Design the lid that closes a servo's gear room, guides its output shaft and hangs it on the car. Datum: seam z = 0, x from the middle.

- Case below: 27.97 × 13.97 mm, lip 0.6 high, 27.11 × 13.11 over its pads.
- Four 1.4 mm thread-forming screws, x ±12.3, y ±5.3, reach z 4.2.
- Nylon shaft, 5.9 mm, x 7, swells 0.08 when soaked; its 7.2 mm collar ends at z 8.4. A 6 V stall puts 71 N sideways on it.
- Its nub, 2.8 wide, radius 3.85 to 5.65, top z 9.3, must stop 95° either side of +x, with 52 N.
- Pin, 1.2 mm, x −0.145, ends at z 10.1; a 4.8 mm pinion on it, with its hub, ends at z 8.5.
- Wheels, up to 11.6 mm across: on the pin to z 3.8, on the shaft to z 8.3.
- The horn sweeps at z 11.3.
- Chassis face z 0: M2 screws 34 apart, 4 mm grommets.

200,000 a year.

The lid must hold two axes in line with the case below, so it is one stiff moulding in PBT-GF30, with 1.0 mm walls.

The deck over the shaft is 10.5 mm high, under the horn. Beyond the pin the wheels end at z 3.8, so the roof drops to 7.5 mm, with sloping shoulders and a shallow recess.

The shaft's bore is 6.08 mm. At 6.0 mm, 0.1 mm of play would outlast the swelling by only 0.02 mm, and bore and shaft may each be moulded 0.04 mm off size: at worst a soaked shaft would be 0.06 mm too big for the bore, and jam. At 6.08 mm that shaft still has 0.02 mm of play. A dry one has 0.26 mm at most, and so moves up to 0.13 mm off centre, within the 0.15 mm between its nub and the bore's boss. The bore bears over 1.85 mm, so 71 N gives a mean of 6.5 MPa. Its boss ends at z 8.5, 0.1 mm over the collar.

The pin's blind seat, 1.21 mm across, reaches z 10.2. That would leave 0.3 mm of roof, so a pip outside adds 0.4 mm.

Two ribs under the ceiling meet the nub over 0.8 × 1.8 = 1.4 mm², so 52 N gives 36 MPa. The ears are 1.6 mm thick, with 4 mm holes slotted open to the tips. Screw pilots of 1.23 mm let the screws form their own thread.

CAD program (CadQuery, mm):

```python
"""Top cover."""

import math
import cadquery as cq

LENGTH = 28.2  # at the lower seam, where the draft leaves the case largest
WIDTH = 14.2  # the output shaft stands as far from the sides as from the end wall
CORNER_R = 0.8
DRAFT = 0.5
SLOPE = math.tan(math.radians(DRAFT))
WALL = 1.0
INSIDE_R = 0.3
LOWER_SEAM = 6.5
UPPER_SEAM = 19.5
EDGE_R = 0.2  # on the low roof and its shoulders
LIP_H = 0.6  # stepped joint at both seams
SKIRT = 0.45  # the outer step of that joint
JOURNAL_PLAY = 0.18  # on the bore's diameter: 0.08 for the nylon shaft to swell when soaked, 0.04 each for bore and shaft moulded off size, and 0.02 left to turn in
LEAD_IN, SMALL_LEAD_IN = 0.3, 0.15
TOP_LENGTH = LENGTH - 2 * SLOPE * (UPPER_SEAM - LOWER_SEAM)
TOP_WIDTH = WIDTH - 2 * SLOPE * (UPPER_SEAM - LOWER_SEAM)
CROWN_H = 10.5
CROWN_CHAMFER = 0.7
ROOF_H = 7.5
SHOULDER_H = 5.5
SHOULDER_FROM_X = -4.6
TURRET_R, TURRET_BLEND_R = 3.8, 0.4
PIP_D, PIP_H, PIP_EDGE_R = 2.3, 0.4, 0.25
HUMP_W, HUMP_R = 10.5, 0.4
HUMP_END_X = -12.0
HUMP_LEAN = 28
RECESS_L, RECESS_W, RECESS_DEPTH = 7.0, 8.5, 0.6
EAR_SPAN, EAR_T, EAR_R, EAR_ROOT_R = 40.0, 1.6, 1.0, 0.2
EAR_PITCH, EAR_HOLE_D, EAR_SLOT_W = 34.0, 4.0, 2.4  # for M2 screws in rubber grommets
PIN_BOSS_D, PIN_BOSS_H, PIN_SOCKET_DEPTH = 3.0, 0.9, 1.6
JOURNAL_BOSS_D, JOURNAL_BOSS_H = 7.4, 1.0
STOP_L, STOP_FROM_R, STOP_TO_R = 1.6, 3.0, 6.2  # ribs from that boss to the walls
MIDDLE_H = UPPER_SEAM - LOWER_SEAM
SCREW_X, SCREW_Y = 12.3, 5.3
SCREW_PILOT_D = 1.23
SHOULDER_PILOT_DEPTH, CROWN_PILOT_DEPTH = 4.2, 8.5  # deep enough to core each boss
BOSS_R = 1.4
SCREWS = [(i * SCREW_X, j * SCREW_Y) for i in (-1, 1) for j in (-1, 1)]
CENTRES = 7.145
OUTPUT_X = 7.0
PIN_X = OUTPUT_X - CENTRES
PIN_D = 1.2
PIN_SLIP = 0.01
SPLINE_D = 5.9
NUB_W = 2.8
STOP_ANGLE = 95


def rounded_rect(length, width, r):
    """A centred rectangle with rounded corners."""
    return cq.Sketch().rect(length, width).vertices().fillet(r).reset()


def case_outline(z, inset):
    """The case's outline at height z, that far inside its outline at the lower seam."""
    outline = rounded_rect(LENGTH - 2 * inset, WIDTH - 2 * inset, max(CORNER_R - inset, INSIDE_R))
    return cq.Workplane(origin=(0, 0, z)).placeSketch(outline)


def hollow(inset, post_r, depth):
    """The room inside the walls, from its mouth at z = 0 upward, with a post round each corner screw."""
    reach = 2.0

    def is_corner(edge):
        """Along the ceiling, or upright where a post meets a wall."""
        x, y, z = edge.Center().toTuple()
        return z > depth - INSIDE_R or z > INSIDE_R and (abs(x) > SCREW_X + INSIDE_R or abs(y) > SCREW_Y + INSIDE_R)

    root_r = post_r + SLOPE * depth
    posts = (
        cq.Workplane(cq.Plane(origin=(0, 0, depth), xDir=(1, 0, 0), normal=(0, 0, -1)))
        .rarray(2 * (SCREW_X + reach), 2 * (SCREW_Y + reach), 2, 2)
        .placeSketch(rounded_rect(2 * (reach + root_r), 2 * (reach + root_r), root_r))
        .extrude(depth, taper=DRAFT)
    )
    return (
        cq.Workplane()
        .rect(LENGTH - 2 * inset, WIDTH - 2 * inset)
        .extrude(depth, taper=DRAFT)
        .cut(posts)
        .edges()
        .filter(is_corner)
        .fillet(INSIDE_R)
    )


def cored_hole(d, depth, lead_in=LEAD_IN, draft=SLOPE):
    """A core pin from z = 0 upward, d across at its root, with a lead-in at the hole's mouth."""
    return (
        cq.Workplane("XZ")
        .polyline([(0, 0), (d / 2 + lead_in, 0), (d / 2, lead_in), (d / 2 - draft * (depth - lead_in), depth), (0, depth)])
        .close()
        .revolve(360, (0, 0), (0, 1))
    )


def seat(d, depth):
    """A full round seat or bearing from z = 0 upward, without draft."""
    return cored_hole(d, depth, lead_in=SMALL_LEAD_IN, draft=0)


def shoulder_wedge(drop):
    """All that lies above the roof's sloping shoulders, lowered by drop."""
    run = TOP_LENGTH / 2 + SHOULDER_FROM_X
    return (
        cq.Workplane("XZ", origin=(0, WIDTH, 0))
        .polyline([(SHOULDER_FROM_X, ROOF_H - drop), (SHOULDER_FROM_X - run, ROOF_H - drop), (SHOULDER_FROM_X - run, SHOULDER_H - drop)])
        .close()
        .extrude(2 * WIDTH)
    )


def turret_blend():
    """Rounds the corner between the turret and the end of the deck, on the +y side, up through their chamfer."""
    x = -TURRET_BLEND_R
    y = math.sqrt((TURRET_R + TURRET_BLEND_R) ** 2 - (x - PIN_X) ** 2)
    face, back = TURRET_BLEND_R + 2 * SLOPE * (CROWN_H - ROOF_H), TURRET_BLEND_R + WALL
    return (
        cq.Workplane("XZ", origin=(x, y, 0))
        .polyline([(face, ROOF_H), (back, ROOF_H), (back, CROWN_H), (face + CROWN_CHAMFER, CROWN_H), (face, CROWN_H - CROWN_CHAMFER)])
        .close()
        .revolve(90, (0, 0), (0, -1))
    )


def crown():
    """The raised, chamfered deck over the output gear, with the turret over the last pinion."""
    foot = ROOF_H - 2 * EDGE_R
    inset = SLOPE * (MIDDLE_H + foot)
    rise = CROWN_H - foot
    length, width = LENGTH / 2 - inset, WIDTH - 2 * inset
    drafted = (
        cq.Workplane(origin=(length / 2, 0, foot))
        .placeSketch(rounded_rect(length, width, CORNER_R - inset))
        .extrude(rise, taper=DRAFT)
    )
    turret = (
        cq.Workplane("XZ", origin=(PIN_X, 0, foot))
        .polyline([(0, 0), (TURRET_R + SLOPE * rise, 0), (TURRET_R, rise - CROWN_CHAMFER), (TURRET_R - CROWN_CHAMFER, rise), (0, rise)])
        .close()
        .revolve(360, (0, 0), (0, 1))
    )
    blend = turret_blend()
    pip = cq.Workplane(origin=(PIN_X, 0, CROWN_H)).circle(PIP_D / 2).extrude(PIP_H)
    return (
        cq.Workplane(origin=(length / 2, 0, foot))
        .rect(length, width)
        .extrude(rise)
        .faces(">Z")
        .edges()
        .chamfer(CROWN_CHAMFER)
        .intersect(drafted)
        .union(turret)
        .union(blend)
        .union(blend.mirror("XZ"))
        .union(pip)
        .edges(">Z")
        .fillet(PIP_EDGE_R)
    )


def hump():
    """The level middle of the low roof, with its slanted end."""
    foot = ROOF_H - SHOULDER_H
    sections = []
    for z, run, side in ((SHOULDER_H, foot * math.tan(math.radians(HUMP_LEAN)), 2 * SLOPE * foot), (ROOF_H, 0, 0)):
        length = SHOULDER_FROM_X + WALL - HUMP_END_X + run
        section = rounded_rect(length, HUMP_W + 2 * side, HUMP_R)
        sections.append(section.moved(cq.Location((HUMP_END_X - run + length / 2, 0, z))))
    return cq.Workplane().placeSketch(*sections).loft(ruled=True).faces(">Z").edges().fillet(EDGE_R)


def gear_room():
    """The hollow of the top cover."""
    ceiling = CROWN_H - WALL
    low_ceiling = ROOF_H - RECESS_DEPTH - WALL
    under_recess = (
        cq.Workplane(origin=(SHOULDER_FROM_X - RECESS_L / 2, 0, 0))
        .rect(RECESS_L, 2 * (SCREW_Y - BOSS_R) - WALL)
        .extrude(low_ceiling, taper=2 * DRAFT)
    )
    under_turret = cq.Solid.makeCone(TURRET_R - WALL + SLOPE * ceiling, TURRET_R - WALL, ceiling, cq.Vector(PIN_X, 0, 0))
    headroom = (
        cq.Workplane("XZ", origin=(0, WIDTH, 0))
        .polyline([(-LENGTH, 0), (LENGTH, 0), (LENGTH, CROWN_H), (WALL + SLOPE * CROWN_H, CROWN_H), (WALL, ROOF_H - WALL),
                   (SHOULDER_FROM_X + WALL, ROOF_H - WALL), (SHOULDER_FROM_X, low_ceiling), (-LENGTH, low_ceiling)])
        .close()
        .extrude(2 * WIDTH)
        .cut(shoulder_wedge(WALL))
        .union(under_recess)
        .union(cq.Workplane(obj=under_turret))
    )
    return hollow(SLOPE * MIDDLE_H + WALL, BOSS_R, ceiling).intersect(headroom)


inset = SLOPE * MIDDLE_H
ceiling = CROWN_H - WALL
recess = (
    cq.Workplane(origin=(SHOULDER_FROM_X - RECESS_L / 2, 0, ROOF_H))
    .placeSketch(rounded_rect(RECESS_L, RECESS_W, HUMP_R))
    .extrude(-RECESS_DEPTH)
)
cover = (
    case_outline(0, inset)
    .extrude(ROOF_H, taper=DRAFT)
    .cut(shoulder_wedge(0))
    .edges()
    .filter(lambda edge: edge.Center().z > SHOULDER_H - EDGE_R and abs(edge.Center().x - SHOULDER_FROM_X) > EDGE_R)
    .fillet(EDGE_R)
    .union(hump())
    .union(crown())
    .cut(recess)
)

# Ears
ears = cq.Workplane().placeSketch(rounded_rect(EAR_SPAN, TOP_WIDTH, EAR_R)).extrude(EAR_T, taper=DRAFT)
ear_holes = cq.Workplane().pushPoints([(-EAR_PITCH / 2, 0), (EAR_PITCH / 2, 0)]).circle(EAR_HOLE_D / 2).extrude(EAR_T)
ear_slots = (
    cq.Workplane()
    .pushPoints([(-EAR_SPAN / 2, 0), (EAR_SPAN / 2, 0)])
    .rect(EAR_SPAN - EAR_PITCH, EAR_SLOT_W)
    .extrude(EAR_T)
)
root_x = TOP_LENGTH / 2 - SLOPE * EAR_T
ear_root = (
    cq.Workplane("XZ", origin=(root_x, WIDTH / 2 - CORNER_R, EAR_T))
    .placeSketch(
        cq.Sketch()
        .rect(2 * EAR_ROOT_R, 2 * EAR_ROOT_R)
        .push([(EAR_ROOT_R, EAR_ROOT_R)])
        .circle(EAR_ROOT_R, mode="s")
        .reset()
    )
    .extrude(WIDTH - 2 * CORNER_R)
)
cover = cover.union(ears).cut(ear_holes).cut(ear_slots).union(ear_root).union(ear_root.mirror("YZ"))

# Gear room, and the step that takes the middle case's lip
cover = cover.cut(gear_room()).cut(case_outline(0, inset + SKIRT).extrude(LIP_H))
for x, y in SCREWS:
    pilot = cored_hole(SCREW_PILOT_D, CROWN_PILOT_DEPTH if x > 0 else SHOULDER_PILOT_DEPTH, lead_in=SMALL_LEAD_IN)
    cover = cover.cut(pilot.translate((x, y, LIP_H)))

# Bearing of the output shaft, and two stops for the output gear's nub
journal_boss = cq.Workplane(origin=(OUTPUT_X, 0, ceiling)).circle(JOURNAL_BOSS_D / 2).extrude(-JOURNAL_BOSS_H)
for side in (-1, 1):
    stop = (
        cq.Workplane(origin=((STOP_FROM_R + STOP_TO_R) / 2, side * (NUB_W + STOP_L) / 2, ceiling))
        .rect(STOP_TO_R - STOP_FROM_R, STOP_L)
        .extrude(-JOURNAL_BOSS_H)
        .rotate((0, 0, 0), (0, 0, 1), side * STOP_ANGLE)
        .translate((OUTPUT_X, 0, 0))
    )
    journal_boss = journal_boss.union(stop)
bearing = seat(SPLINE_D + JOURNAL_PLAY, JOURNAL_BOSS_H + WALL).translate((OUTPUT_X, 0, ceiling - JOURNAL_BOSS_H))
cover = cover.union(journal_boss).cut(bearing)

# Upper seat of the gear pin
pin_boss = cq.Workplane(origin=(PIN_X, 0, ceiling - PIN_BOSS_H)).circle(PIN_BOSS_D / 2).extrude(PIN_BOSS_H)
pin_seat = seat(PIN_D + PIN_SLIP, PIN_SOCKET_DEPTH).translate((PIN_X, 0, ceiling - PIN_BOSS_H))
cover = cover.union(pin_boss).cut(pin_seat)

result = cover
```
